Each telescopic leg of an outdoor chair ends in this fitting, which guides the inner tube and carries the length lock. Distances run up the leg from the fitting's lower end, offsets from the leg's axis. The 22 mm outer tube ends at 4 mm; the 16 mm inner tube slides out below, with a flush 3 mm cross pin near its foot that must pass at assembly and again in use, when the leg is lengthened or shortened. On one side a 6 mm plunger with a 10.5 mm head enters both tubes at 29 mm and is drawn out 3.7 mm. Its lever, 12.2 mm wide, turns on a 4 mm rivet at 15 mm, 22 mm off the axis. When it is shut, the underside of the jaw that draws the plunger lies 16.8 mm off the axis. Its handle, 17 mm wide, starts at 23 mm and stays at least 25.4 mm off the axis; its tip reaches 49 mm and stands out to 28.7 mm. An 8 mm spring under the lever stands at 5.8 mm and pushes with up to 39 N. A 3 x 12 mm screw at 45 mm passes the outer tube into the inner tube's slot. The inner tube presses sideways at the lower end with up to 1.7 kN. Mud and frost are normal; 80,000 are needed a year.

So many seats in one piece call for a moulding, and the side force for a stiff one: glass-filled nylon, PA6-GF30.

The body is a sleeve 66 mm long round the outer tube. Its wall thins from 2.9 to 2.2 mm up the leg, as the bore opens for draft. Under the lever's slot, whose floor lies 13 mm off the axis, only 1.9 to 1.4 mm are left. At its mouth a lip 4 mm high, bored 16.4 mm, guides the inner tube. It bears 1,700 / (16 x 4) = 27 MPa. Two notches in the lip let the cross pin through.

Ears 19 mm wide over all leave a 12.6 mm slot for the lever. A boss reaches 16.8 mm off the axis and guides the plunger over its stroke. A peg centres the spring. A second boss takes the 3 mm screw in a 2.5 mm pilot hole, so the screw that keys the inner tube also holds the fitting on.

Above the lever's tip a hump rises 27 mm off the axis to guard its underside. The tip's outer 1.7 mm stand above the hump, so a branch that slides down the leg can still catch there; a hump of 29 mm would cover them. The hump and the ears' roots are cored from both sides to avoid thick lumps.

The model, in CadQuery:

```python
"""Leg clamp."""

from math import radians, tan
import cadquery as cq

DRAFT, CORE_DRAFT = 1, 0.6
RIVET_PLAY = 0.2
SIDES = (-1, 1)
LEG_D = 22
INNER_D = 16
STUD_PIN = 3
PIVOT_OFF = 22
LEVER_GAP = 12.6
LEVER_RIVET = 4
CLAMP_W = 19
CLAMP_FLOOR = 13
CLAMP_EAR_R = 5.8
CLAMP_WALL = 3
STOP_LEN = 12
STOP_PILOT = 2.5
STOP_SEAT = 18
LEG_CLAMP_LEN = 66
LEG_LIP = 4
LEG_PIVOT_AT = 15
LEG_STOP_AT = 45
GUARD_AT = 50
GUARD_OFF = 27
PLUNGER_HEAD = 10.5
PLUNGER_ARM = 14
LOCK_HOLE = 6.2
JAW_GAP = 2.8
JAW_T = 2.4
SPRING_ARM = 9.2
PLUNGER_AT, LEG_BOSS = LEG_PIVOT_AT + PLUNGER_ARM, PIVOT_OFF - JAW_GAP - JAW_T


def rounded(w, h, r):
    """Rounded rectangle."""
    return cq.Sketch().rect(w, h).vertices().fillet(r)


def clamp_bore(d, length, lip):
    r = d / 2 + 0.15
    bore = cq.Workplane("XY").circle(INNER_D / 2 + 0.2).extrude(lip)
    # the inner tube's cross pin passes here
    bore = bore.union(cq.Workplane("XY").rect(STUD_PIN + 1, INNER_D + 1.6).extrude(lip))
    return bore.union(
        cq.Solid.makeCone(r, r + length * tan(radians(CORE_DRAFT)), length, cq.Vector(0, 0, lip))
    )


def clamp(d, length, pivot_at, spine):
    """Blank of a collar for a tube of diameter d, mouth on z = 0, with the lever's ears on +y; spine: their outline in y, z."""
    outer, lean = d / 2 + CLAMP_WALL, tan(radians(DRAFT))
    ears = (
        cq.Workplane("YZ")
        .polyline(spine).close()
        .extrude(CLAMP_W, both=True)
        .moveTo(PIVOT_OFF, pivot_at)
        .circle(CLAMP_EAR_R)
        .extrude(CLAMP_W, both=True)
        .intersect(
            cq.Workplane("ZX")
            .rect(3 * length, CLAMP_W + 2 * PIVOT_OFF * lean)
            .extrude(2 * PIVOT_OFF, taper=DRAFT)
        )
    )
    ends = (
        cq.Workplane("XZ", origin=(0, 0, length / 2))
        .rect(4 * outer, length)
        .extrude(2 * PIVOT_OFF, both=True, taper=CORE_DRAFT)
    )
    # the lever's gap widens outwards, so it is drawn at its wide end
    widening = 2 * PIVOT_OFF * tan(radians(CORE_DRAFT))
    gap = (
        cq.Workplane("XZ", origin=(0, CLAMP_FLOOR + PIVOT_OFF, 0))
        .rect(LEVER_GAP + widening, 2 * GUARD_AT + widening)
        .extrude(PIVOT_OFF, taper=CORE_DRAFT)
    )
    rivet = (
        cq.Workplane("YZ")
        .moveTo(PIVOT_OFF, pivot_at)
        .circle((LEVER_RIVET + RIVET_PLAY) / 2)
        .extrude(CLAMP_W, both=True)
    )
    return (
        cq.Workplane("XY")
        .circle(outer)
        .extrude(length)
        .union(ears)
        .intersect(ends)
        .cut(gap)
        .cut(rivet)
    )


def side_recesses(side, depth=CLAMP_W):
    """The lever's guard and the ears' roots are cored from both sides."""
    guard = cq.Plane((side * 1.5, GUARD_OFF - 8, LEG_CLAMP_LEN), (0, 1, 0), (side, 0, 0))
    ear = cq.Plane((side * (CLAMP_W / 2 - 1.5), PIVOT_OFF, LEG_PIVOT_AT), (0, -1, 0), (side, 0, 0))
    return (
        cq.Workplane(guard)
        .placeSketch(rounded(9.5, 2 * (LEG_CLAMP_LEN - GUARD_AT - 3.5), 1))
        .extrude(depth, taper=-DRAFT)
        .union(cq.Workplane(ear).polarArray(6.5, -40, 80, 3).circle(1.2).extrude(depth))
    )


def stop_boss(place, root):
    height = STOP_SEAT - root
    return cq.Solid.makeCone(3.7, 3.5, height, cq.Vector(0, root, place), cq.Vector(0, 1, 0))


spine = [(0, 1), (CLAMP_FLOOR, 2), (PIVOT_OFF, LEG_PIVOT_AT - 6), (PIVOT_OFF + 1, LEG_PIVOT_AT + 5), (PIVOT_OFF - 1, GUARD_AT),
         (GUARD_OFF, GUARD_AT + 1), (GUARD_OFF, LEG_CLAMP_LEN - 3), (GUARD_OFF - 3, LEG_CLAMP_LEN), (0, LEG_CLAMP_LEN)]
body = clamp(LEG_D, LEG_CLAMP_LEN, LEG_PIVOT_AT, spine)
for side in SIDES:
    body = body.cut(side_recesses(side))

# a boss guides the plunger over all its stroke
body = body.union(
    cq.Workplane("ZX", origin=(0, CLAMP_FLOOR, PLUNGER_AT - 1.5))
    .placeSketch(rounded(PLUNGER_HEAD + 4, PLUNGER_HEAD - 0.5, 2))
    .extrude(LEG_BOSS - CLAMP_FLOOR, taper=DRAFT)
)
body = body.cut(
    cq.Workplane("ZX", origin=(0, 0, PLUNGER_AT)).circle(LOCK_HOLE / 2).extrude(LEG_BOSS)
)
body = body.union(
    cq.Solid.makeCone(
        2.7, 2, 2.5, cq.Vector(0, CLAMP_FLOOR, LEG_PIVOT_AT - SPRING_ARM), cq.Vector(0, 1, 0)
    )
)
body = body.union(stop_boss(LEG_STOP_AT, CLAMP_FLOOR))
body = body.cut(
    cq.Workplane("ZX", origin=(0, STOP_SEAT - STOP_LEN, LEG_STOP_AT))
    .circle(STOP_PILOT / 2)
    .extrude(STOP_LEN)
)

result = body.cut(clamp_bore(LEG_D, LEG_CLAMP_LEN, LEG_LIP))
```
